Eight insulated wires have to enter a plug's blind bores in the right order. This part holds them as the assembler pushes them in.

Datum: x = 0 at the housing's stop face, positive towards the cable; z from the plug's contact face; mm.
- Wires: 0.9 to 1.0 over the insulation, pitch 1.02. Numbers 1, 3, 6 and 8 run at z 3.05; 2, 4, 5 and 7 at z 3.55.
- Housing cavity behind the stop: 13 long, 3.3 high about z 3.3. It is 9.1 wide from z 2.35 to 3.75, narrowing to 8.1 at the floor and 7.0 at the roof, with corners of 0.3.
- Ahead of the stop, outside y ±3.57, two pockets 1.25 deep, 9.1 over both and 1.4 high about z 3.05.
- It must go in one way up only, by hand, and keep the outer wires from splaying.
- Material class V-0; 2,000,000 a year.

A small insulating block with fine holes, needed by the million, is an injection moulding. V-0 nylon 6 flows well enough to fill the wall outside wires 1 and 8, 0.38 thick, 0.28 at the arms' tips and 0.25 at the upper corners of the funnel's mouth.

The section copies the cavity with 0.05 clearance all round. Upside down, its 8.0 floor would meet the 7.0 roof, so it cannot enter wrongly.

The holes are 1.1 across for wires up to 1.0. Wires 4 and 5 share a row at 1.02 pitch, so their holes must overlap; a 0.5 throat joins all eight, and one core can form them. The core pulls straight along the wires.

The block is 2.6 long. At its rear a funnel, 0.8 long and 1.8 high, gathers the wires. Two arms reach 1.2 ahead into the pockets, hollowed to hold wires 1 and 8 against splaying. They taper from 1.3 to 1.0 high to find the pockets, and the block's top and bottom front edges have 0.25 chamfers.

The model, in FreeCAD:

```python
"""Wire guide. Block with an entry funnel, and two tapered arms that keep the wire tips together"""

import math

import FreeCAD as App
import Part
from FreeCAD import Vector

PLUG_H = 6.6
PITCH = 1.02
WAYS = 8
WAYS_W = (WAYS - 1) * PITCH
WAY_Y = [n * PITCH - WAYS_W / 2 for n in range(WAYS)]
AXIS_Z = PLUG_H / 2
CAVITY_W = 9.1
CAVITY_H = 3.3
CAVITY_FLOOR_W = 8.1
CAVITY_ROOF_W = 7.0
CAVITY_R = 0.3
BORE_D = 1.1
THROAT = 0.5
NEAR_ROW, STAGGER, FUNNEL_L, FUNNEL_H, FUNNEL_R = (1, 3, 6, 8), 0.5, 0.8, 1.8, 0.75
NEAR_Z, FAR_Z = AXIS_Z - STAGGER / 2, AXIS_Z + STAGGER / 2
GUIDE_L, GUIDE_PLAY, GUIDE_LEAD = 2.6, 0.05, 0.25
ARM_L, ARM_Y, ARM_H = 1.2, 3.9, 1.3
GUIDE_W, GUIDE_H = CAVITY_W - 2 * GUIDE_PLAY, CAVITY_H - 2 * GUIDE_PLAY
SIDES = (1, -1)


def across(x, corners, z=AXIS_Z):
    """The corners as points in the plane square to the cable at x, with its origin at height z."""
    return [Vector(x, u, z + v) for u, v in corners]


def both_sides(half):
    """Corners of a symmetric outline from those of its right half."""
    return half + [(-u, v) for u, v in reversed(half)]


def rect(width, height):
    """Corners of a centred rectangle."""
    return both_sides([(width / 2, -height / 2), (width / 2, height / 2)])


def rounded(points, radii):
    """Closed wire through the points, each corner rounded to its radius, or sharp where that is 0."""
    corners = []
    for n, (p, r) in enumerate(zip(points, radii)):
        back = (points[n - 1] - p).normalize()
        ahead = (points[(n + 1) % len(points)] - p).normalize()
        half = back.getAngle(ahead) / 2
        setback = r / math.tan(half)
        middle = p + (back + ahead).normalize() * (r / math.sin(half) - r)
        corners.append((p + back * setback, middle, p + ahead * setback))
    edges = []
    for n, (start, middle, end) in enumerate(corners):
        edges.append(Part.makeLine(corners[n - 1][2], start))
        if radii[n]:
            edges.append(Part.Arc(start, middle, end).toShape())
    return Part.Wire(edges)


def wire_holes():
    """Eight merged holes in two rows"""
    length = ARM_L + GUIDE_L
    throat = Part.makeBox(length, WAYS_W, THROAT, Vector(-ARM_L, -WAYS_W / 2, AXIS_Z - THROAT / 2))
    bores = [
        Part.makeCylinder(BORE_D / 2, length,
                          Vector(-ARM_L, y, NEAR_Z if n in NEAR_ROW else FAR_Z), Vector(1, 0, 0))
        for n, y in enumerate(WAY_Y, 1)
    ]
    return throat.multiFuse(bores).removeSplitter()


def funnel(x, length, height, radius):
    """The lead-in, with its mouth at x. It closes to less than the holes' throat, so it leaves no ledge"""
    inner = rounded(across(x - length, rect(WAYS_W + THROAT, THROAT - 0.1)), [0.1] * 4)
    mouth = rounded(across(x, rect(WAYS_W + BORE_D + 0.1, height)), [radius] * 4)
    return Part.makeLoft([inner, mouth], True)


def cavity(play=0):
    """The section of cavity and guide: widest at the outer wires, and narrower above than below, so that the guide enters one way up only"""
    y, z, band = CAVITY_W / 2 - play, CAVITY_H / 2 - play, ARM_H / 2 + GUIDE_PLAY
    corners = both_sides([(CAVITY_FLOOR_W / 2 - play, -z), (y, -STAGGER / 2 - band),
                          (y, band - STAGGER / 2), (CAVITY_ROOF_W / 2 - play, z)])
    return Part.Face(rounded(across(0, corners), [CAVITY_R, 0, 0, CAVITY_R] * 2))


lead = []
for s in SIDES:
    z = AXIS_Z + s * GUIDE_H / 2
    diamond = Part.makePolygon([
        Vector(x, -GUIDE_W / 2, z + dz)
        for x, dz in [(GUIDE_LEAD, 0), (0, GUIDE_LEAD), (-GUIDE_LEAD, 0), (0, -GUIDE_LEAD), (GUIDE_LEAD, 0)]
    ])
    lead.append(Part.Face(diamond).extrude(Vector(0, GUIDE_W, 0)))

tip = across(-ARM_L, rect(GUIDE_W - 0.2, ARM_H - 0.3), NEAR_Z)
root = across(0, rect(GUIDE_W, ARM_H), NEAR_Z)
arms = Part.makeLoft([Part.makePolygon(p + p[:1]) for p in (tip, root)], True)
arms = arms.cut(Part.makeBox(ARM_L, 2 * ARM_Y, PLUG_H, Vector(-ARM_L, -ARM_Y, 0)))

result = cavity(GUIDE_PLAY).extrude(Vector(GUIDE_L, 0, 0))
result = result.cut(lead).fuse(arms)
result = result.cut(wire_holes())
result = result.cut(funnel(GUIDE_L, FUNNEL_L, FUNNEL_H, FUNNEL_R)).removeSplitter()
Part.show(result)
```
